A cable duct passes from a round tube down into the electronics housing that hangs on it, at the back of a wearable lifting aid. Water running along the tube mustn't get in there.

Datum is the tube's axis. The tube is 33 mm across. The housing's saddle is concentric with it, at 18.5 mm radius, and faces the tube from below. The duct is a slot, 28 mm long along the tube and 12 mm wide, centred straight down. Two cables of 4.5 mm come through it and must not be pinched. Two screws hold the housing to the tube; they lie 55 mm to either side of the duct and carry the weight. One per device, 200 a year.

The gap between tube and saddle is 18.5 − 16.5 = 2 mm. Closed-cell foam 3 mm thick is squeezed by a third there, enough to close on a printed saddle without straining the two screws.

The gasket is a frame round the slot, 42 mm long and wrapping 76° of the tube. Its window is 28 mm long and spans 46°, about 13 mm at the tube, so it stays clear of the 12 mm slot and the cables. That leaves a sealing rim 7 mm wide at the ends and about 4 mm along the sides. Rounded corners of 3 mm keep the foam from tearing in handling.

Foam bends easily, so it is laser-cut flat, curved to the saddle and bonded there. It then stays with the housing when that is taken off.

The model, in build123d:

```python
"""Saddle gasket. Closed-cell foam round the cable duct, between tube and saddle, drawn curved but not squeezed.

The origin is the middle of one long edge, on the face toward the tube. The tube's axis runs along Y at Z = -15.5.
From that axis the gasket's middle lies 38 degrees round from +Z toward +X; on the device that direction points straight down.
"""

from build123d import *

HARNESS_SLOT = (28, 12)
RIB_GAP = 1
RIB_DEPTH = 0.2
SADDLE_R = 18.5
GASKET_T, GASKET_L, GASKET_ANGLE, GASKET_WINDOW, GASKET_CORNER = 3, 42, 76, 46, 3  # the tube squeezes it by a third


def point(place, *xyz):
    return (place * Pos(*xyz)).position


GASKET_LEGS = [(SADDLE_R - GASKET_T, GASKET_ANGLE)]


def walk(legs):
    place = Location()
    for leg in legs:
        place *= Pos(0, 0, -leg[0]) * Rot(0, leg[1], 0) * Pos(0, 0, leg[0]) if isinstance(leg, tuple) else Pos(leg, 0, 0)
    return place


def band(legs, thickness, height, corner=0, climbs=None, ribs=1):
    """A strip along the legs, with rounded corners or with ribs; on each leg it may climb along Y."""
    climbs = climbs or [0] * len(legs)
    with BuildPart() as strip:
        for k, leg in enumerate(legs):
            here, rolled = walk(legs[:k]) * Pos(0, sum(climbs[:k]), 0), isinstance(leg, tuple)
            for share in [n / 10 for n in range(11)] if climbs[k] else [0]:
                with BuildSketch(Plane(here * walk([(leg[0], leg[1] * share) if rolled else leg * share]) * Pos(0, climbs[k] * share, thickness / 2) * Rot(0, 90, 0))):
                    Rectangle(thickness, height)
                    if ribs > 1:
                        with Locations((-thickness / 2, 0)), GridLocations(0, height / ribs, 1, ribs - 1):
                            Rectangle(2 * RIB_DEPTH, RIB_GAP, mode=Mode.SUBTRACT)
            if climbs[k]:
                loft()
            elif rolled:
                revolve(axis=Axis(point(here, 0, 0, -leg[0]), (0, leg[1], 0)), revolution_arc=abs(leg[1]))
            else:
                extrude(amount=leg)
        if corner:
            tips = [point(end, 0, side * height / 2, thickness / 2) for end in (Location(), walk(legs)) for side in (1, -1)]
            fillet([strip.edges().sort_by_distance(tip)[0] for tip in tips], corner)
    return strip.part


radius = SADDLE_R - GASKET_T
with BuildPart() as gasket:
    add(band(GASKET_LEGS, GASKET_T, GASKET_L, GASKET_CORNER))
    window = band([(radius - 0.1, GASKET_WINDOW)], GASKET_T + 0.2, HARNESS_SLOT[0], GASKET_CORNER)
    add(walk([(radius, (GASKET_ANGLE - GASKET_WINDOW) / 2)]) * Pos(0, 0, -0.1) * window, mode=Mode.SUBTRACT)

result = gasket.part
```
